To set a robot joint to zero, a technician drops a 6 mm gauge pin by hand through a guide in one casting and into a V-notch in the next. Each robot has three guides on its main axes, so 1,500 are needed a year. All sit in reamed 10 mm holes in aluminium, entered from the joint's side: two holes are 14 mm long with a counterbore of 14 x 2 mm, where the other casting passes 3 mm away and nothing may stand proud; the third is about 15 mm long with a plain face and a gap of 9 mm. The guide sees only hand force, but coolant mist reaches it, and it must not wear loose over years of use.

Repeated use of a steel gauge would wear a bare aluminium hole, and the zero would drift with it. A turned bush in 303 stainless resists both the wear and the mist, cuts freely on a bar lathe, and needs no coating that would change the bore.

The bore is turned to 5.8 mm, and reamed to 6 H7 over the full 14 mm once the bush sits in its casting. This length, over twice the diameter, keeps the gauge straight on its way to the notch. The outside is 10.04 mm, a press fit in the 10 mm hole, with a wall of 2 mm after reaming. The 0.04 mm of interference closes the bore by about 0.01 mm, so a bush turned straight to 6 mm would no longer let a 6 mm gauge through by hand. The 0.2 mm left for the reamer lets it cut the closed bore true to size.

A head of 13.5 x 2 mm sets the depth as the bush is pressed in. It lies flush in the two counterbores. On the plain face it stands 2 mm into the 9 mm gap, so one bush serves all three places.

The part in build123d (millimetres):

```python
"""Zeroing bush."""

from collections import namedtuple
from build123d import *

LEAD_IN = 0.5
CORD_GROOVE = (1.6, 2.7)
BUSH_D, BUSH_BORE, BUSH_H, WRIST_BUSH_H, BUSH_HEAD = 10, 6, 14, 9, 2
REAM_STOCK = 0.2  # left in the bore, which is reamed to 6 H7 once the bush is pressed in
UP = (Align.CENTER, Align.CENTER, Align.MIN)


def outline(*corners):
    """A polygon of corners (x, y) or (x, y, radius)."""
    with BuildSketch() as sketch:
        with BuildLine():
            Polyline([corner[:2] for corner in corners], close=True)
        make_face()
        for x, y, radius in (corner for corner in corners if len(corner) == 3):
            fillet(sketch.vertices().sort_by_distance((x, y, 0))[0], radius)
    return sketch.sketch


def spun(plane, *corners):
    """A body of revolution about the plane's normal, from corners (r, height) or (r, height, radius)."""
    with BuildPart() as body:
        revolve(Plane.XZ * outline(*corners), Axis.Z)
    return plane * body.part


Turned = namedtuple("Turned", "outside inside groove edge ring nose heel root", defaults=(None, None, LEAD_IN, None, None, None, None))


def contour(steps, edge, side):
    """Points (r, z) of a stepped outside (side 1) or bore (side -1), with its outer corners chamfered."""
    points, start = [], 0
    for k, (d, end) in enumerate(steps):
        for z, other, way in ((start, k - 1, 1), (end, k + 1, -1)):
            drop = side * (d - steps[other][0]) / 2 if 0 <= other < len(steps) else 2 * edge
            c = min(edge, drop / 2, (end - start) / 4) if d and drop > 0.3 else 0
            points += [(d / 2 - side * c, z), (d / 2, z + way * c)][::way] if c else [(d / 2, z)]
        start = end
    return points


def outer_contour(piece):
    points = contour(piece.outside, piece.edge, 1)
    if piece.nose:
        (d, end), (length, tip) = piece.outside[-1], piece.nose
        points[-2:] = (d / 2, end - length), (tip / 2, end)
    if piece.heel:
        (d, _), (length, tip) = piece.outside[0], piece.heel
        points[:2] = (tip / 2, 0), (d / 2, length)
    if piece.root:
        points[-3] += (piece.root,)
    return points


def cord_groove(d, z):
    """Cuts the groove for an O-ring into a spigot."""
    with Locations((0, 0, z - CORD_GROOVE[1] / 2)):
        add(make_ring(d - 2 * CORD_GROOVE[0], d + 1, CORD_GROOVE[1]), mode=Mode.SUBTRACT)


def turn(piece):
    """Adds a turned body to the piece that is being built."""
    length = piece.outside[-1][1]
    add(spun(Plane.XY, (0, 0), *outer_contour(piece), (0, length)))
    run = []
    for r, z in [*contour(piece.inside or [], piece.edge, -1), (0, length)]:
        if r:
            run.append((r, z))
        elif run:
            add(spun(Plane.XY, (0, run[0][1]), *run, (0, run[-1][1])), mode=Mode.SUBTRACT)
            run = []
    if piece.groove:
        d, z, width = piece.groove
        with Locations((0, 0, z)):
            Cylinder(d / 2, width, align=UP, mode=Mode.SUBTRACT)
    if piece.ring:
        cord_groove(piece.outside[0][0], piece.ring)


ZEROING_BUSH, WRIST_BUSH = (Turned([(13.5, BUSH_HEAD), (BUSH_D + 0.04, h)], [(BUSH_BORE - REAM_STOCK, h)]) for h in (BUSH_H, WRIST_BUSH_H))


def make_ring(bore, outside, width):
    """Washer, spacer, seal or bearing ring."""
    with BuildPart() as ring:
        Cylinder(outside / 2, width, align=UP)
        Hole(bore / 2)
    return ring.part


with BuildPart() as bush:
    turn(ZEROING_BUSH)

result = bush.part
```
